Beside the handle of our indoor 400 V breaker, the left edge of the front is still open, and the steel yoke behind it may be live. We need a strip to close it, 200,000 a year. Sizes are in mm: h from the panel, x and u from the case centre.

- Main cover: deck at h 58, side face at x −25.2. A wall stands on it at x −23.9 to −22.65, u ±23.4, up to h 63. It has two 2.15 holes at x −18, u ±37.
- Front cover, fitted afterwards: edge at x −12.3. Continue its steps, h 63 to u ±42.5 and h 67.5 to u ±29.5. Its handle surround lies over x −25 to −0.6, u ±25.7, with its underside at h 67.5 and a groove 1.1 deep at x −24 to −22.6, u ±22.6.
- Handle skirt: sweeps radius 33.7 about u 1.2, h 34.5, from x −22.4 inward.

It only has to resist fingers.

The live yoke decides the long side. There the strip's outer wall is rebated to 1.1 mm and hangs outside the main cover's standing wall, overlapping it by 5 mm. A path from the yoke to a finger therefore has to climb over that wall. At the top, a tongue 1 mm wide enters the surround's groove and closes the second joint in the same way.

No screw is needed. The surround laps the strip's roof by 2 mm at each end and traps it, and two pegs of about 2 mm in the deck's holes stop it sliding. Between those laps the roof is cut away, which leaves the handle's skirt free to swing.

The outside repeats the front cover's two steps, with a seam of 0.4 mm between the parts. Injection moulding in flame-retardant PC gives the steps, pegs and tongue in one piece. General walls are 1.8 mm, and 2.1 mm along the seam.

The part in CadQuery (millimetres):

```python
"""Side strip."""

import cadquery as cq

PITCH = 25
DRAFT = 0.5
LEFT = -PITCH / 2
DECK, STEP, FACE, RIM = 58, 63, 67.5, 70  # heights of main cover, front cover's two steps and handle surround
WALL = 2
BAY_X = 10.4
UPSTAND, UPSTAND_X, UPSTAND_U = 5, 23.9, 23.4  # overlap of main cover and side strip beside the live yoke
STEP_U, FACE_U, RIM_U, SEAM = 42.5, 29.5, 25.7, 0.2
FRONT_X = 25.1
PEG_X, PEG_U, PEG_D = -18, 37, 2  # pegs of the side strip
YOKE = (1.2, 34.5)
SKIRT_R = 33.7
SKIRT_X = 9.9


def block(xs, us, h0, h1):
    """A rectangle in plan, extruded from h0 and narrowing toward h1."""
    return (
        cq.Workplane("XY", origin=(sum(xs) / 2, sum(us) / 2, h0))
        .rect(abs(xs[1] - xs[0]), abs(us[1] - us[0]))
        .extrude(h1 - h0, taper=DRAFT)
    )


def rod(centre, d, x0, x1):
    """A cylinder across, about the point (u, h)."""
    return cq.Workplane("YZ", origin=(x0, 0, 0)).center(*centre).circle(d / 2).extrude(x1 - x0)


def about(middle, half):
    return middle - half, middle + half


def stepped(inset=0):
    """The two steps of the front, over the whole width; with an inset, the hollow under them."""
    xs = about(0, FRONT_X - inset)
    part = block(xs, about(0, STEP_U - inset), DECK, STEP - inset).union(
        block(xs, about(0, FACE_U - inset), DECK, FACE - inset)
    )

    def is_nose(edge):
        c = edge.Center()
        return c.z > (STEP + FACE) / 2 - inset or (c.z > DECK + 1 and abs(c.y) > FACE_U + 1)

    part = part.edges("|X").filter(is_nose).fillet(0.8 if inset else 1.3)
    if not inset:
        part = (
            part.faces("<X or >X")
            .edges()
            .filter(lambda edge: edge.Center().z > DECK + 1)
            .fillet(0.7)
        )
    return part


shell, hollow = stepped(), stepped(WALL - 0.2)
pegs = [(PEG_X, u) for u in about(0, PEG_U)]

part = (
    shell.intersect(block((-40, LEFT - SEAM), about(0, 50), DECK, RIM))
    .cut(hollow.intersect(block((-40, LEFT - SEAM - 1.6), about(0, 50), 0, RIM)))
    .cut(block((LEFT - BAY_X, 0), about(0, RIM_U - 2), DECK, RIM))  # under the surround
    .cut(block((-UPSTAND_X - 0.1, 0), about(0, UPSTAND_U + 0.2), DECK, DECK + UPSTAND + 0.2))  # rebate for the main cover's standing wall
    .cut(rod(YOKE, 2 * (SKIRT_R + 0.3), LEFT - BAY_X, LEFT + SKIRT_X + 0.4))
    .union(block((-UPSTAND_X, LEFT - BAY_X), about(0, UPSTAND_U - 1), FACE - 0.1, FACE + 1))
    .union(
        cq.Workplane("XY", origin=(0, 0, STEP - 1))
        .workplane(invert=True)
        .pushPoints(pegs)
        .circle((PEG_D + 0.05) / 2)
        .extrude(STEP - 1 - (DECK - 1.8), taper=DRAFT)
    )
)

result = part
```
